A rover's screw turns on an axle held by a sloping arm. This part props the arm from the hull.

Datum: axle centre; x inboard, z up, all in the arm's mid-plane.

1. The arm is a 6061 tube 38 mm deep in this plane and 32 mm across it, its corners rounded to 4 mm. Its axis rises inboard from the axle at 50.5 degrees to the horizontal, to a support at x 251, z 304.
2. The hull offers a horizontal 6061 plate facing down at z 302, from x 496 to x 596.
3. The axle pushes 2.21 kN up and 0.95 kN outboard. Treat the arm's top as a hinge.
4. The arm may see at most 450 N m where the prop joins it.
5. Both joints are permanent. Mud and water all round.
6. 40 a year.

The push across the arm is 2.14 kN, so 450 N m allows the joint at most 210 mm from the axle. I place it at 198 mm. From there a line at 22 degrees to the horizontal reaches the plate at x 540, and passes 110 mm from the arm's top. The axle's moment about that top is 843 N m, so the stay pulls 843/0.110 = 7.7 kN.

Square 6061-T6 tube, 25 × 25 × 2.5 mm, has 220 mm² and sees 35 MPa, a third of what welded 6061 yields at. At 25 mm it leaves 3.5 mm on each side of the 32 mm arm for a fillet weld. That strip is not flat: the arm's flat is 24 mm wide, so the side fillets run down on to its rounded corners.

The tube is sawn from stock at 490 mm: finished, it is 431 mm along its axis, but 485 mm from tip to tip. Its ends meet their faces at only 22 and 28.5 degrees, too slanted for our saw, so they are milled.

The stay is welded all round at both ends to keep the mud out. Without a vent, the air trapped in it would blow through the last bead as it heats. A 3 mm hole through the upper wall at mid-length lets that air out, and is welded shut once the stay has cooled. This softens the wall there, but the 35 MPa is already set against welded metal.

The model, in CadQuery:

```python
"""Strut stay. Its points are given in the rover's frame: x outboard from the rover's middle, z up from the ground, the axle at x 710, z 320. The piece itself lies along x from its end at the hull."""

import math
import cadquery as cq


def sin(angle):
    return math.sin(math.radians(angle))


def cos(angle):
    return math.cos(math.radians(angle))


def tan(angle):
    return math.tan(math.radians(angle))


HALF_TRACK, AXIS_Z = 710, 320
FRAME = 76
FRAME_Z = 630
HULL_END = 1127
BEAM_Y = HULL_END - FRAME / 2
ARM_ANGLE = 50.5
ARM_W = 38
HUB = cq.Vector(HALF_TRACK, -BEAM_Y, AXIS_Z)
STAY = 25
STAY_WALL = 2.5
STAY_ANGLE = 22
CLAMP_X = 164
SOLE_T = 8

STAY_TOP = cq.Vector(CLAMP_X + 6, -BEAM_Y, FRAME_Z - SOLE_T)
STAY_WAY = cq.Vector(cos(STAY_ANGLE), 0, -sin(STAY_ANGLE))
ARM_UNDER = cq.Vector(-sin(ARM_ANGLE), 0, -cos(ARM_ANGLE))
STAY_LENGTH = ((HUB - STAY_TOP).dot(ARM_UNDER) + ARM_W / 2) / STAY_WAY.dot(ARM_UNDER)

# the ends slope to lie flat under the frame and against the arm
half = STAY / 2
start = half / tan(STAY_ANGLE)
end = half / tan(ARM_ANGLE - STAY_ANGLE)
side = (
    cq.Workplane("XZ")
    .polyline([(-start, -half), (STAY_LENGTH + end, -half), (STAY_LENGTH - end, half), (start, half)])
    .close()
    .extrude(STAY, both=True)
)

bore = (
    cq.Workplane("YZ", origin=(-100, 0, 0))
    .rect(STAY - 2 * STAY_WALL, STAY - 2 * STAY_WALL)
    .extrude(STAY_LENGTH + 200)
)

# lets air out while the ends are welded, and is then welded shut
vent = cq.Workplane("XY", origin=(STAY_LENGTH / 2, 0, half)).circle(3 / 2).extrude(-2 * STAY_WALL)

result = (
    cq.Workplane("YZ", origin=(-100, 0, 0))
    .rect(STAY, STAY)
    .extrude(STAY_LENGTH + 200)
    .edges("|X")
    .fillet(STAY_WALL)
    .cut(bore)
    .intersect(side)
    .cut(vent)
)
```
